A mower's floating shell rests on four upright coil springs that bend sideways when it bumps into something. Each spring needs a top piece that joins it to the shell, and 120,000 are wanted a year. Everything counts from the centre of the joint. The shell's socket is a snap-on cup for a 14 mm ball; it grips down to 2.2 mm below the centre, its rim reaches 4.2 mm below at a radius of 8.7 mm, and it swings up to 25°. The spring's end lies 11.8 mm below the centre. It is right-hand, of 2.2 mm wire, open-ended, with 3 mm pitch, and wound to a 9.6 mm bore. A bump brings 10 N sideways; lifting the mower by its shell pulls with 26 N. Outdoors, with grit and rain.

The joint swivels dry and snaps on and off, so it is moulded in acetal, which slides well and hardly swells in rain.

The ball is 14 mm across on a neck of 8.8 mm, slim enough for the socket to swing 25° without touching it. A collar 14.4 mm across seats on the spring's end.

Below it a spigot 10 mm across enters the 9.6 mm bore and opens the spring by 0.4 mm, so the wire grips it. One turn of thread at the spring's 3 mm pitch, 0.6 mm proud, lies between the first coils. The head screws in, and the 26 N pull acts on the thread and not on friction alone.

A core pin leaves a bore of about 6 mm up into the ball. Without it the ball would be a thick lump that shrinks out of round. The mould parts along the axis, which frees ball, neck and thread together.

The model, in CadQuery:

```python
"""Ball head. Its origin is the ball's centre."""

import math
import cadquery as cq

POST_BORE = 10
POST_WIRE = 2.2
POST_PITCH = 3
POST_TURNS = 10
POST_SPRING = POST_TURNS * POST_PITCH + POST_WIRE
SPIGOT = 7
SPIGOT_RIB = 0.6
POST_H = 44
BALL_D = 14


def tan(degrees):
    return math.tan(math.radians(degrees))


def peg(d, z0, z1, draft):
    """A round boss or hole that is d across at z0 and narrows toward z1."""
    high = z1 - z0
    return cq.Workplane(obj=cq.Solid.makeCone(d / 2, d / 2 - high * tan(draft), high, cq.Vector(0, 0, z0)))


def ring_of(*corners):
    return cq.Workplane("XZ").polyline(corners).close().revolve(360, (0, 0, 0), (0, 1, 0))


def spigot():
    """Stands on z = 0. One turn of thread lies between the first coils of the post's spring."""
    r = POST_BORE / 2
    rib = [(r - 0.3, -1.15), (r + SPIGOT_RIB, -0.4), (r + SPIGOT_RIB, 0.4), (r - 0.3, 1.15)]
    path = cq.Wire.makeHelix(POST_PITCH, POST_PITCH, r - 0.3)
    thread = (
        cq.Workplane("XZ")
        .polyline(rib)
        .close()
        .sweep(path, isFrenet=True)
        .rotate((0, 0, 0), (0, 0, 1), 90)
        .translate((0, 0, (POST_WIRE + POST_PITCH) / 2))
    )
    return ring_of((0, 0), (r, 0), (r, SPIGOT - 0.2), (r - 0.4, SPIGOT + 0.6), (0, SPIGOT + 0.6)).union(thread)


seat, r = POST_SPRING - POST_H, POST_BORE / 2
result = (
    cq.Workplane("XY")
    .sphere(BALL_D / 2)
    .union(ring_of((0, 0), (4.4, 0), (4.4, seat + 3), (r + POST_WIRE, seat + 2), (r + POST_WIRE, seat), (0, seat)))
    .union(spigot().rotate((0, 0, 0), (0, 1, 0), 180).translate((0, 0, seat)))
    .cut(peg(6.2, seat - SPIGOT - 1, 4, 0.6))
)
```
